This is the rear half of a 1.2 m tall robot body, from 58 to 1,268 mm above the floor. Its datum is the floor under the axle, y to the rear. It meets the front half at y = 0 across a 3 mm gap, closed by a rubber profile, with half widths of 256 mm at the bottom, 270 at 130 high, 224 at 540, 200 at 900 and 49 at the top.

Six M5 fixings sit inside the flanks: at 201 high (y = 20 and 110) and 553 high (y = 20). A steel frame lies behind a flat that starts at y = 267, 150 high, and leans forward by 7°. The frame has ten M4 threads spread over 736 mm of height. A door, 227 × 681 mm, is centred 370 mm up the flat, and switch gear needs 206 × 116 mm at 805. Rooms vary by 20 K. Build 200 a year.

A skin this large, at 200 a year and with no load to carry, suits vacuum forming: ABS over a raised tool, trimmed and painted. At 340 high the skin, with the raised flat, runs about 850 mm round a back 498 mm wide, so the sheet stretches 1.7 times and thins as much: a wall of 3 mm on average takes 5 mm sheet. The tool must release, so the flanks close in by 3.5° toward the rear, and the raised flat has 12° flanks and a 9 mm edge radius.

The flat is 296 × 900 mm with its round edges and lies on the steel frame. It gives door and switch gear a true plane that the curved back could not. The openings are milled after forming: 230 × 684 mm, which leaves 1.5 mm round the door, and 206 × 116 mm.

ABS grows by about 0.09 mm per metre and kelvin. Over 736 mm and 20 K that is 1.3 mm, or 0.7 mm either way from the middle. The M4 holes are therefore 5.5 mm wide, with 0.75 mm of play all round, and the M5 holes 6.5 mm.

The edge stops at y = 1.5, half the seam's gap.

The model, in build123d:

```python
"""Rear shell."""

import functools
import math
from bisect import bisect
from build123d import *

MIN, MID, MAX = Align.MIN, Align.CENTER, Align.MAX
SIDES = (-1, 1)
ABOVE = (0, 0, 1)


def aim(at, way):
    """A place whose z axis points the given way."""
    return Plane(origin=at, z_dir=way).location


def corners(x, y, about=(0, 0)):
    return [(about[0] + a * x, about[1] + b * y) for a in SIDES for b in SIDES]


WIDE = {3: 4, 4: 5.5, 5: 6.5, 6: 8}  # clearance holes in formed plastics, for their tolerance and their growth when warm
BODY_ROWS = [
    (30, 228, 262, 210, 2.4, 4),
    (58, 256, 293, 240, 2.4, 4),
    (88, 267, 307, 251, 2.4, 4),
    (130, 270.5, 311, 255, 2.4, 4),
    (190, 268, 299, 250, 2.4, 4),
    (260, 260, 270, 240, 2.4, 4),
    (340, 249, 222, 228, 2.4, 3.8),
    (430, 237, 176, 215, 2.4, 3.6),
    (540, 224, 140, 200, 2.4, 3.4),  # the back, and the torso behind the screen
    (700, 210, 112, 180, 2.5, 3.2),
    (900, 200, 92, 156, 2.6, 3),
    (1060, 193, 78, 133, 2.6, 3),
    (1150, 178, 70, 113, 2.5, 2.8),
    (1205, 146, 62, 92, 2.4, 2.5),
    (1245, 94, 52, 66, 2.2, 2.2),
    (1268, 49, 42, 44, 2, 2),
    (1290, 28, 34, 34, 2, 2),  # trimmed off
    (1330, 20, 28, 28, 2, 2),
]
BODY_LEVELS = [*range(46, 122, 3), 125, 130, 137, 146, 158, 174, 195, 220, *range(250, 1100, 40), 1120, 1145, 1168, 1188, 1205, 1220, 1233, 1244, 1253, 1261, 1269, 1277, 1286, 1297, 1310, 1325]
BODY_LOW, BODY_HIGH = 58, 1268
BODY_WALL = 3
BODY_DRAFT = 3.5
SIDE_GAP = 3
SPLIT_Z = 567  # the front's lower part comes off by itself, for the fuses and boards; the joint lies behind the screen
LIP_Z, LIP_UP, LIP_DOWN, LIP_OUT, LIP_HALF = 95, 22, 42, 21, 195  # the crescent lip: crest, run above and below it, stand-out, half width
PAD_CORNER, PAD_EDGE, PAD_BLEND = 30, 9, 8  # flats for the screen and the door
CHEST_PAD = (256, 270, 105, 18)  # width, height, depth, draft
BACK_PAD = (296, 900, 120, 12)
BACK_Y, BACK_Z, BACK_LEAN = 267, 150, 7
BACK = Pos(0, BACK_Y, BACK_Z) * Rot(0, 0, 180) * Rot(90 - BACK_LEAN, 0, 0)  # the foot of the back's flat; z points out
CASTOR_H = 70  # total height, floor to plate top
CHASSIS_T = 4
FLOOR = CASTOR_H + CHASSIS_T
POST_L = 111
DECK_Z, DECK_T = FLOOR + POST_L, 3
DECK_TOP = DECK_Z + DECK_T
TAB_LEAN = 5.5
TAB_SCREW = 13
TAB_PLAY = 0.2
SPLIT_PITCH = 28  # between the two screws of a tab that bridges the front's joint
OUTRIGGER_Z = SPLIT_Z - SPLIT_PITCH / 2 - TAB_SCREW
TABS = [(s, y, z) for z, rows in ((DECK_TOP, (-20, 20, 110)), (OUTRIGGER_Z, (20, -20))) for y in rows for s in SIDES]  # side, y, foot's height; the last two bridge the joint
SCREEN_H = 752
SCREEN_Y, SCREEN_Z, SCREEN_LEAN = -275, 541, 13  # the lower edge
SCREEN = Pos(0, SCREEN_Y, SCREEN_Z) * Rot(90 - SCREEN_LEAN, 0, 0) * Pos(0, SCREEN_H / 2, 0)  # the middle of the glass; z points at the guest
SCREEN_D = 52
DOOR_OPENING = (230, 684)
DOOR_MID = 370
DOOR_R = 12
HINGE_FIX = (17, 16)
HINGES = [(-DOOR_OPENING[0] / 2, DOOR_MID + s * 230) for s in SIDES]
HINGE_BOLTS = {leaf: [(x + leaf * HINGE_FIX[0], y + s * HINGE_FIX[1]) for x, y in HINGES for s in SIDES] for leaf in SIDES}
SWITCH_OPENING = (206, 116)
SWITCH_MID = 805
SWITCH_BOLTS = corners(120, 55, (0, SWITCH_MID))
RIM_BOLTS = [(128, y) for x, y in HINGES]
FRAME_BOLTS = [*HINGE_BOLTS[-1], *SWITCH_BOLTS, *RIM_BOLTS]


def between(rows, z):
    """The row at height z, on curves that pass through the given rows."""
    k = min(max(bisect([r[0] for r in rows], z) - 1, 0), len(rows) - 2)

    def slope(i, c):
        a, b, d = rows[max(i - 1, 0)], rows[i], rows[min(i + 1, len(rows) - 1)]
        return (d[c] - a[c]) / (d[0] - a[0]) if (b[c] - a[c]) * (d[c] - b[c]) >= 0 else 0

    h = rows[k + 1][0] - rows[k][0]
    t = (z - rows[k][0]) / h
    return [(1 + 2 * t) * (1 - t) ** 2 * rows[k][c] + t * (1 - t) ** 2 * h * slope(k, c) + t * t * (3 - 2 * t) * rows[k + 1][c] + t * t * (t - 1) * h * slope(k + 1, c) for c in range(1, len(rows[0]))]


def body_point(side, z, turn):
    """A point of the body's skin: side -1 is the front half, and turn runs from 0 at the right seam to pi at the left one."""
    half, front, rear, face, flank = between(BODY_ROWS, z)
    c, s, r = math.cos(turn), math.sin(turn), 1
    for _ in range(12):
        r *= (abs(r * c) ** face + max(r * s, 0) ** flank) ** (-2 / (face + flank))
    depth = (rear if side > 0 else front) * r * s
    x = (half - math.tan(math.radians(BODY_DRAFT)) * depth) * r * c
    if side < 0 and abs(x) < LIP_HALF and -LIP_DOWN < z - LIP_Z < LIP_UP:
        depth += LIP_OUT * math.cos(math.pi / 2 * (z - LIP_Z) / (LIP_UP if z > LIP_Z else LIP_DOWN)) ** 2 * (1 - (x / LIP_HALF) ** 2) ** 1.4
    return Vector(x, side * depth, z)


def body_normal(side, z, turn):
    along = body_point(side, z, turn + 0.002) - body_point(side, z, turn - 0.002)
    return along.cross(body_point(side, z + 0.2, turn) - body_point(side, z - 0.2, turn)).normalized() * side


def under_skin(side, z, turn, inset):
    """The point at height z that lies inset under the skin, and the skin's normal over it."""
    level = z
    for _ in range(4 if inset else 0):
        level = z + inset * body_normal(side, level, turn).Z
    normal = body_normal(side, level, turn)
    spot = body_point(side, level, turn) - normal * inset
    return Vector(spot.X, spot.Y, z), normal


def inside_shell(side, z, x=None, y=None, hand=1):
    """The point of the shell's inner face at height z and at the given x, or at the given y on that hand, and the normal there."""
    low, high = (0, math.pi) if y is None else (0, hand * math.pi / 2)
    for _ in range(22):
        turn = (low + high) / 2
        spot, normal = under_skin(side, z, turn + math.pi * (hand < 0), BODY_WALL)
        low, high = (turn, high) if (spot.X > x if y is None else abs(spot.Y) < abs(y)) else (low, turn)
    return spot, normal


@functools.cache
def body_loft(side, inset):
    """One half of the bell and torso, inset under the skin; it runs a little past the seam and the ends."""
    past, steps = 0.1 + 0.01 * inset, 32
    sections = []
    for z in BODY_LEVELS if inset else BODY_LEVELS[1:-1]:
        spots = [under_skin(side, z, -past + (math.pi + 2 * past) * k / steps, inset)[0] for k in range(steps + 1)]
        sections.append(Wire([Edge.make_spline(spots, parameters=list(range(steps + 1))), Edge.make_line(spots[-1], spots[0])]))
    return Solid.make_loft(sections)


def flat_pad(width, height, depth, draft, inset):
    """A drafted pad with a round edge; its face lies inset under z = 0."""
    grow = (depth - inset) * math.tan(math.radians(draft)) - inset / math.cos(math.radians(draft))
    with BuildPart() as pad:
        with BuildSketch(Plane.XY.offset(inset - depth)):
            RectangleRounded(width + 2 * grow, height + 2 * grow, PAD_CORNER + grow)
        extrude(amount=depth - 2 * inset, taper=draft)
        fillet(pad.edges().group_by(Axis.Z)[-1], PAD_EDGE - inset)
    return pad.part


@functools.cache
def body_half(side, inset):
    """The half with its pad blended in: the screen's in front, the door's behind."""
    place, sizes = (SCREEN * Pos(0, 0, -SCREEN_D), CHEST_PAD) if side < 0 else (BACK * Pos(0, BACK_PAD[1] / 2, 0), BACK_PAD)
    half = body_loft(side, inset).fuse(place * flat_pad(*sizes, inset)).solids()[0]
    skin = max(half.faces().filter_by(GeomType.BSPLINE), key=lambda face: face.area)
    return half.fillet(PAD_BLEND + inset, skin.inner_wires()[0].edges())


def bare_shell(side, low=BODY_LOW, high=BODY_HIGH):
    with BuildPart() as shell:
        add(body_half(side, 0))
        with Locations((0, side * SIDE_GAP / 2, low)):
            Box(600, 400, high - low, align=(MID, MIN if side > 0 else MAX, MIN), mode=Mode.INTERSECT)
        add(body_half(side, BODY_WALL), mode=Mode.SUBTRACT)
    return shell.part


def on(place, x, y, z=0):
    """A point given on a place, in the product's frame."""
    return (place * Pos(x, y, z)).position


def tab_place(hand, y, z):
    """A shell tab, with its leg against the shell, and the place of its screw on the shell's outside."""
    spot, normal = inside_shell(1 if y > 0 else -1, z + TAB_SCREW, y=y, hand=hand)
    out = Vector(normal.X, normal.Y, 0).normalized()
    heel = spot + out * (TAB_SCREW * math.tan(math.radians(TAB_LEAN)) - TAB_PLAY)
    return Plane((heel.X, heel.Y, z), out, ABOVE).location, aim(spot + normal * BODY_WALL, normal)


TAB_PLACES, TAB_SCREWS = zip(*[tab_place(*tab) for tab in TABS])
REAR_HOLES = [(screw, WIDE[5]) for screw in TAB_SCREWS if screw.position.Y > 0] + [(BACK * Pos(*p), WIDE[4]) for p in FRAME_BOLTS]


def back_openings():
    """The door's and the switch panel's openings, seen from behind: the middle's height, width and height."""
    return [(on(BACK, 0, mid, -BODY_WALL / 2).Z, w, h * math.cos(math.radians(BACK_LEAN))) for mid, (w, h) in ((DOOR_MID, DOOR_OPENING), (SWITCH_MID, SWITCH_OPENING))]


with BuildPart() as shell:
    add(bare_shell(1))
    with BuildSketch(Plane.XZ):
        for z, width, height in back_openings():
            with Locations((0, z)):
                RectangleRounded(width, height, DOOR_R)
    extrude(amount=-2 * BACK_Y, mode=Mode.SUBTRACT)
    for place, diameter in REAR_HOLES:
        with Locations(place):
            Cylinder(diameter / 2, 3 * BODY_WALL, mode=Mode.SUBTRACT)

result = shell.part
```
